Welding current, 300 A, has to leave a rotating table through two spring-loaded brushes. The part wanted is the track they run on, fixed under the table and turning with it at up to 1 rpm.

Radii are from the turning axis. Each brush is 30 mm in diameter, centred at 290 mm, and presses upward. The track is fixed to six bare steel lands, one every 60 degrees, each 46 mm wide and reaching from 240 to 320 mm. Each land can take two M6 threads, 18 mm apart across it, at a radius of 262 mm. The current comes in through the lands, and contact grease will be used. Nothing may stand proud of the running face where a brush could meet it. 120 a year, in a dusty shop.

Copper carries the current with little heat and makes a good joint on the greased lands. A flat ring, laser-cut from 6 mm plate, gives brushes and lands two parallel faces without further machining.

The brushes sweep radii from 275 to 305 mm. The ring runs from 250 to 310, so they keep 5 mm to the outer edge, and the inner part is left for screws. Its section is 60 x 6 = 360 mm²; even all 300 A in one direction is under 1 A/mm².

Twelve M6 countersunk screws, two on each land, hold it. Their heads end at about 269 mm, 6 mm short of the brush track, and lie flush in case a brush wanders. The countersinks go 3.4 mm deep, so 6 mm plate keeps 2.6 mm under them.

CAD program (FreeCAD, mm):

```python
"""Earth ring. The brushes run on its top face, z = 0, which looks down in the machine."""

import FreeCAD as App
import Part
from FreeCAD import Vector

CLEAR = {4: 4.5, 6: 6.6, 8: 9, 10: 11, 12: 13.5, 16: 17.5, 20: 22}
SLOTS = 6
EARTH_IN, EARTH_OUT, EARTH_T, EARTH_SCREW, EARTH_SCREW_R, EARTH_SCREWS = 250, 310, 6, 6, 262, 18
SIDES = (-1, 1)
LAND_BOLTS = [Vector(EARTH_SCREW_R, s * EARTH_SCREWS / 2, 0) for s in SIDES]
EARTH_BOLTS = [App.Rotation(Vector(0, 0, 1), 360 * k / SLOTS).multVec(spot) for k in range(SLOTS) for spot in LAND_BOLTS]

DOWN = Vector(0, 0, -1)

ring = Part.makeCylinder(EARTH_OUT, EARTH_T, Vector(0, 0, -EARTH_T))
ring = ring.cut(Part.makeCylinder(EARTH_IN, EARTH_T + 2, Vector(0, 0, -EARTH_T - 1)))

sink = 1.12 * EARTH_SCREW  # ISO 10642
for spot in EARTH_BOLTS:
    ring = ring.cut(Part.makeCylinder(CLEAR[EARTH_SCREW] / 2, EARTH_T + 2, spot + Vector(0, 0, 1), DOWN))
    ring = ring.cut(Part.makeCone(sink, 0, sink, spot, DOWN))

result = ring
Part.show(result)
```
